- Bumper that lets a pool cleaner roll off steps and ladders before its 400 mm scrubbing disc catches. No wider than 530 mm.
- Datum: the wheel's centre plane, Z along its axis.
- It turns on a round seat 144.4 mm across: top face at Z = -6, underside at Z = -9. It goes on from above by hand and must hold itself there.
- To get there it passes over a head measuring 133 mm across.
- A strap 25 mm wide crosses the wheel's plane 121 mm from the axis. The wheel may turn some way, but the strap must stop it from spinning.
- Knocks from a slow 2.3 kg cleaner, under water.
- Sun, chlorine, salt.
- 20,000 yearly.

Snapping on by hand calls for a tough, springy plastic, and PP also stands chlorine. Plain PP turns brittle in the sun, so the grade must be UV-stabilised. A single moulding does the whole job.

The rim is 471 mm across, which puts it about 36 mm outside the disc on each side and inside the width limit. The hub's bore is 135 mm to pass the head. Its inner wall runs on the seat's top face, and a skirt with 0.6 mm of radial clearance centres it.

Five clips hook about 2.3 mm under the seat. Slits 1.2 mm wide beside each let it spring, and they sit away from the spokes, which would roll them open. A window above each hook lets the mould form it without a slide.

Five spokes each carry a curved bow at the outer end. The strap passes between two spokes, and a bow meets it after about 19° either way. Rim, spokes and bows are grooved beneath, which keeps the walls near 3 mm so that they cool evenly.

The part in build123d (millimetres):

```python
"""Deflector wheel."""

from math import acos, degrees
from build123d import *

WALL = 2.5
RIM_R, RIM_ROD, SPOKES, SPOKE_ROD, BOW_ROD, BOW_APEX, BOW_R = 230.5, 5.1, 5, 3.7, 4, 131, 100
HUB_R, HUB_BORE_R, HUB_Z = 75.5, 67.5, 8
SEAT_R = 72.2
SEAT_Z0 = -9
SEAT_Z1 = -6
CLIP_ANGLE, CLIP_L, CLIP_BARB, CLIP_ROOT_Z, CLIP_SLIT, HOOK_Z = 10, 6, 2.6, 4, 1.2, SEAT_Z0 - 0.3
HUB_SKIRT_R, HUB_RUN_R = SEAT_R + 0.5, HUB_BORE_R + 1.8
SPOKE_PLACES = [Rot(0, 0, (k + 0.5) * 360 / SPOKES) for k in range(SPOKES)]
CLIP_PLACES = [Rot(0, 0, (k + 0.25) * 360 / SPOKES) for k in range(SPOKES)]


def outline(plane, points):
    """A polygon on a plane."""
    return plane * Face(Wire.make_polygon([(*p, 0) for p in points]))


def across(u):
    """The plane square to X, at u from the wheel's axis."""
    return Plane.YZ.offset(u)


def mirrored(points):
    """A half outline and its mirror image about the second axis."""
    return [*points, *((-a, b) for a, b in reversed(points) if a)]


def rod(plane, radius, x=0):
    """The section of the wheel's round bars, with a flat below."""
    left, right = (x - 0.6 * radius, -0.8 * radius, 0), (x + 0.6 * radius, -0.8 * radius, 0)
    return plane * Face(Wire([Edge.make_three_point_arc(right, (x, radius, 0), left), Edge.make_line(left, right)]))


def rod_groove(plane, radius, x=0):
    """The groove under a bar that keeps its wall even"""
    half = 0.32 * radius
    return outline(plane, [(x + a, b) for a, b in mirrored([(half - 0.15, radius - 3), (half + 0.15, -radius)])])


def clip_sector(points, angle, start):
    """A half section, turned about the wheel's axis through an angle."""
    with BuildPart() as sector:
        revolve(outline(Plane.XZ.rotated((0, 0, start)), points), Axis.Z, angle)
    return sector.part


def clip_window():
    """The window above a clip's hook, through which the hook is moulded"""
    tip, wider = SEAT_R - CLIP_BARB, degrees(CLIP_SLIT / HUB_R) / 2
    return clip_sector([(tip - 0.05, HOOK_Z), (HUB_SKIRT_R + 0.25, HOOK_Z), (HUB_SKIRT_R + 0.45, HUB_Z + 1), (tip - 0.25, HUB_Z + 1)], CLIP_ANGLE + 2 * wider, -CLIP_ANGLE / 2 - wider)


def clip_slits():
    """The two slits in the hub's skirt that let a clip spring"""
    with BuildPart() as slits:
        for way in (1, -1):
            with Locations(Rot(0, 0, way * (CLIP_ANGLE + degrees(CLIP_SLIT / HUB_R)) / 2)):
                add(extrude(outline(across(SEAT_R - CLIP_BARB - 0.1), mirrored([(CLIP_SLIT / 2 - 0.05, CLIP_ROOT_Z), (CLIP_SLIT / 2 + 0.2, HOOK_Z - CLIP_L - 1)])), HUB_R - HUB_BORE_R, dir=(1, 0, 0), mode=Mode.PRIVATE))
    return slits.part


centre = BOW_APEX + BOW_R
reach = degrees(acos((centre**2 + BOW_R**2 - (RIM_R - 1) ** 2) / (2 * centre * BOW_R)))
with BuildPart() as bow:
    revolve(rod(Plane.XZ.rotated((0, 0, -reach)), BOW_ROD, -BOW_R), Axis.Z, 2 * reach)
    revolve(rod_groove(Plane.XZ.rotated((0, 0, 2 - reach)), BOW_ROD, -BOW_R), Axis.Z, 2 * reach - 4, mode=Mode.SUBTRACT)
tip = SEAT_R - CLIP_BARB
hook = clip_sector([(tip, SEAT_Z0 + 1), (tip + 0.05, HOOK_Z - 0.8), (HUB_SKIRT_R, HOOK_Z - CLIP_L), (HUB_R - 1.2, HOOK_Z - CLIP_L), (HUB_R - 0.3, SEAT_Z0 + 1)], CLIP_ANGLE, -CLIP_ANGLE / 2)
window, slits = clip_window(), clip_slits()
with BuildPart() as wheel:
    revolve(rod(Plane.XZ, RIM_ROD, RIM_R), Axis.Z)
    # Hub: a channel whose inner wall runs on the housing's seat
    revolve(outline(Plane.XZ, [(HUB_BORE_R, SEAT_Z1 + 0.1), (HUB_RUN_R - 0.2, SEAT_Z1 + 0.1), (HUB_RUN_R, HUB_Z - WALL), (HUB_SKIRT_R - 0.1, HUB_Z - WALL), (HUB_SKIRT_R + 0.1, SEAT_Z0), (HUB_R - 0.2, SEAT_Z0), (HUB_R, 0), (HUB_R - 0.2, HUB_Z - 0.6), (HUB_R - 0.8, HUB_Z), (HUB_BORE_R + 0.8, HUB_Z), (HUB_BORE_R + 0.2, HUB_Z - 0.6)]))
    for turn in SPOKE_PLACES:
        add(turn * Pos(centre, 0) * bow.part)
        extrude(turn * rod(across(HUB_R - 1.5), SPOKE_ROD), RIM_R - HUB_R)
        loft([turn * rod_groove(across(r), SPOKE_ROD) for r in (HUB_R + 0.3, RIM_R - RIM_ROD + 1)], mode=Mode.SUBTRACT)
    revolve(rod_groove(Plane.XZ, RIM_ROD, RIM_R), Axis.Z, mode=Mode.SUBTRACT)
    # Five clips lock below the seat; they lie clear of the strap's way, and of the spokes, which would roll them open
    add([turn * hook for turn in CLIP_PLACES])
    add([turn * window for turn in CLIP_PLACES], mode=Mode.SUBTRACT)
    add([turn * slits for turn in CLIP_PLACES], mode=Mode.SUBTRACT)

result = wheel.part
```
